- Links a car sun visor's body to its steel pivot rod. It turns on the rod when the visor folds, and the body slides past it by 70 mm.
- Datum: pivot axis, y = z = 0; x from the part's middle.
- Pivot rod 8 mm; 87.85 mm of room along it, between a shoulder and an E-clip.
- Slide rod 5 mm, parallel, at y = −22.5.
- Two U-shaped detent springs side by side, each 38 mm wide, of 0.8 mm strip. Their legs lie 7.46 mm apart about the rod, closed at y = +7.6. The lower leg runs to y = −19 and has two 4 × 2.2 mm windows, 5.5 mm either side of its middle, at y = −17 to −14.8.
- A 6 mm coil spring, 10 mm long as fitted, pushes a 6.6 mm wide shoe onto the slide rod with 30 N.
- Body rails at y = −27, 13.2 mm apart; a wall at y = −29.7.
- Torque up to 3.6 N m; −30 to +80 °C.
- 100,000 a year.

Two steel rods run in this part, so it is moulded in acetal, which slides well on steel. Slides in the mould form the 8.2 and 5.2 mm bores.

Heat sets the length. At 86.8 mm there is 1.05 mm of end play, and in 60 K the carrier outgrows the steel by 86.8 × 98e-6 × 60 = 0.51 mm.

Three cheeks, 3.2 mm thick, leave two bays of 38.6 mm for the detent springs. In each bay a web fills the 7.46 mm between the legs and takes the torque. Two small barbs enter the windows of the lower leg, and lips hold that leg against the web.

The cheeks' tails are 13 mm thick and end at y = −28.5, between the rails. If the rails took all the torque, they would press with 3,600 / 27 = 133 N on 3 × 3 × 1.6 mm, or 9.2 MPa, which acetal bears.

A 7 mm wide pocket guides the coil spring and shoe, and a lip beside it keeps the shoe from rolling over. Both bays are alike; one pocket stays empty.

CAD program (FreeCAD, mm):

```python
"""Carrier. Turns on the pivot rod; the tails of its three cheeks slide between the body's rails"""

from math import acos, cos, radians, tan

import FreeCAD as App
import Part
from FreeCAD import Vector

DRAFT = 1
PIN_PLAY = 0.2
WALL = 2
WEB = 1.6
ROD_D = 8
FLAT, FLAT_TURN = 0.35, 3  # the detent flats: their depth, and how far they are turned past the stowed position
DETENT_W = 38
DETENT_T = 0.8
DETENT_Y = (-19, 7.6, -10)
ACROSS_FLATS = ROD_D - 2 * FLAT
DETENT_GAP = ROD_D * cos(acos(ACROSS_FLATS / ROD_D) - radians(FLAT_TURN))  # stowed, the legs lie on the flats' edges
CATCH_X, CATCH_Y, CATCH_W = 5.5, (-17, -14.8), 4  # windows in the spring's lower leg
BAY, CHEEK, CARRIER_R, CARRIER_Y = DETENT_W + 0.6, 3.2, 6.5, -28.5
BAYS = [side * (BAY + CHEEK) / 2 for side in (1, -1)]
CARRIER_L = 2 * BAY + 3 * CHEEK
SLIDE_D = 5
SLIDE_Y = -22.5
COIL_Y = -6.6
SHOE_W, SHOE_Y = 6.6, (-19.5, -15)  # y: the ends of the shoe's guide

ORIGIN = Vector(0, 0, 0)
X_AXIS = Vector(1, 0, 0)
Y_AXIS = Vector(0, 1, 0)
Z_AXIS = Vector(0, 0, 1)


def frustum(x0, x1, y0, y1, height, dx, dy):
    """A block standing on z = 0, each side drawn in by dx or dy at the top."""
    wedge = Part.makeWedge(x0, 0, -y1, -y1 + dy, x0 + dx, x1, height, -y0, -y0 - dy, x1 - dx)
    return wedge.rotated(ORIGIN, X_AXIS, 90)


def prism(x0, x1, y0, y1, z0, z1, draft=DRAFT, radius=0):
    """An oblong extruded from z0 to z1, narrowing by the draft."""
    x0, x1 = sorted((x0, x1))
    y0, y1 = sorted((y0, y1))
    height = abs(z1 - z0)
    inset = height * tan(radians(draft))
    if radius:
        left, right, front, back = x0 + radius, x1 - radius, y0 + radius, y1 - radius
        parts = [frustum(left, right, y0, y1, height, 0, inset)]
        for i, (x, y) in enumerate(((right, back), (left, back), (left, front), (right, front))):
            corner = Part.makeCone(radius, radius - inset, height, ORIGIN, Z_AXIS, 90)
            parts.append(corner.rotated(ORIGIN, Z_AXIS, 90 * i).translated(Vector(x, y, 0)))
        solid = frustum(x0, x1, front, back, height, inset, 0).multiFuse(parts).removeSplitter()
    else:
        solid = frustum(x0, x1, y0, y1, height, inset, inset)
    if z1 < z0:
        solid = solid.rotated(Vector(0, (y0 + y1) / 2, 0), X_AXIS, 180)
    return solid.translated(Vector(0, 0, z0))


def carrier_bay():
    """The web between two cheeks. Barbs and lips hold a detent spring's lower leg to it; one bay's pocket takes the friction spring."""
    x, web, pocket = BAY / 2, DETENT_GAP / 2, SHOE_W / 2 + PIN_PLAY
    top = COIL_Y + WALL
    bay = prism(-x - 1, x + 1, COIL_Y, top, 0, web)
    for side in (1, -1):
        for end, y in ((pocket + WALL, SHOE_Y[0]), (x - 5.5, -17.5), (x + 1, -12)):
            bay = bay.fuse(prism(side * pocket, side * end, y, top, 0, web))
    bay = bay.removeSplitter()
    for side in (1, -1):
        bay = bay.cut(prism(side * (pocket + WALL), side * (x - 7.5), -15, COIL_Y, web, 0, radius=1))
        bay = bay.cut(prism(side * (x - 5.5), side * (x - 0.1), -10, COIL_Y, web, 0, radius=1))
    bay = bay.fuse(bay.rotated(ORIGIN, Y_AXIS, 180)).removeSplitter()
    bay = bay.fuse(prism(0.1 - pocket - WALL, pocket + WALL - 0.1, SHOE_Y[0] + 0.1, SHOE_Y[1], web, web + WEB))  # keeps the shoe from rolling over
    for side in (1, -1):
        half = CATCH_W / 2 - 0.3
        points = [
            Vector(side * CATCH_X - half, CATCH_Y[0] + y, -web - z)
            for y, z in ((0.1, 0), (0.1, 0.6), (0.7, 0.6), (1.9, 0))
        ]
        barb = Part.Face(Part.makePolygon(points + points[:1])).extrude(Vector(2 * half, 0, 0))
        lip_x = side * (x - 1.5)
        lip = prism(lip_x - 2.7, lip_x + 2.7, DETENT_Y[0], -13, -web - DETENT_T - 0.1, -CARRIER_R, 0)
        bay = bay.fuse(barb).fuse(lip)
    return bay.removeSplitter()


bay = carrier_bay()
corners = [
    Vector(-CHEEK, 0, CARRIER_R),
    Vector(-CHEEK, CARRIER_Y - 1, CARRIER_R),
    Vector(-CHEEK, CARRIER_Y - 1, -CARRIER_R),
    Vector(-CHEEK, 0, -CARRIER_R),
]
nose = Part.Arc(corners[3], Vector(-CHEEK, CARRIER_R, 0), corners[0])
profile = Part.Face(Part.Wire(Part.makePolygon(corners).Edges + [nose.toShape()])).extrude(Vector(2 * CHEEK, 0, 0))
cheek = (
    prism(-CHEEK / 2, CHEEK / 2, CARRIER_Y, CARRIER_R + 1, 0, CARRIER_R + 1)
    .fuse(prism(-CHEEK / 2, CHEEK / 2, CARRIER_Y, CARRIER_R + 1, 0, -CARRIER_R - 1))
    .common(profile)
)

carrier = cheek
for k in (-1, 1):
    carrier = carrier.fuse(cheek.translated(Vector(k * (BAY + CHEEK), 0, 0)))
for x in BAYS:
    carrier = carrier.fuse(bay.translated(Vector(x, 0, 0)))
carrier = carrier.removeSplitter()
for diameter, y in ((ROD_D + PIN_PLAY, 0), (SLIDE_D + PIN_PLAY, SLIDE_Y)):
    carrier = carrier.cut(Part.makeCylinder(diameter / 2, 2 * CARRIER_L, Vector(-CARRIER_L, y, 0), X_AXIS))

result = carrier
Part.show(result)
```
